When a stacker's forks rise, their sensor cable rolls over a pulley that travels with the inner mast. A sprung slide keeps the cable taut.

Needed of the pulley, with its axis as datum:

- Cable 8 mm in diameter, bent to no less than 80 mm radius at its centre.
- It turns on a steel shoulder screw, 12 mm diameter and 20 mm long. A 2 mm shim takes the first part of that length.
- A fixed keeper pin, 6 mm thick, sits 91 mm from the axis.
- Cable tension 30 N, so the two runs pull with 60 N.
- About two turns per full lift, at 58 mm/s on the cable's line.
- No greasing in service. Dry, indoors, 5 to 40 °C.
- 400 a year, at low cost.

Acetal runs dry on steel, so the pulley needs no bearing of its own. The 60 N on a bore 12 mm across and 17.7 mm long is only 0.3 MPa. Turning from a slug suits 400 a year and saves a mould.

The groove's floor has a radius of 76 mm, which puts the cable's centre on 80. The groove is 10 mm wide, so the cable lies free.

The rims reach 86 mm, 2 mm above the cable's back. They pass the keeper pin with another 2 mm, a gap far too small for an 8 mm cable to escape.

With the shim, a width of 17.7 mm leaves 0.3 mm of end play on the screw. The bore is 12.2 mm. Its edges and the outer edges of the rims carry 0.5 mm chamfers. The groove's two lips are drawn sharp and could scrape the cable: they need the same 0.5 mm chamfer before the pulley is made.

CAD program (build123d, mm):

```python
"""Cable pulley."""

from build123d import *

LEAD_IN = 0.5
TRAILING_D = 8
PULLEY_R = 80
PULLEY_D = 172
PULLEY_W = 17.7
PULLEY_GROOVE = 10
PULLEY_PIN = 12
PULLEY_PLAY = 0.2

with BuildPart() as pulley:
    Cylinder(PULLEY_D / 2, PULLEY_W)
    Hole((PULLEY_PIN + PULLEY_PLAY) / 2)
    chamfer(pulley.edges().filter_by(GeomType.CIRCLE), LEAD_IN)
    with BuildSketch():
        Circle(PULLEY_D)
        Circle(PULLEY_R - TRAILING_D / 2, mode=Mode.SUBTRACT)
    extrude(amount=PULLEY_GROOVE / 2, both=True, mode=Mode.SUBTRACT)

result = pulley.part
```
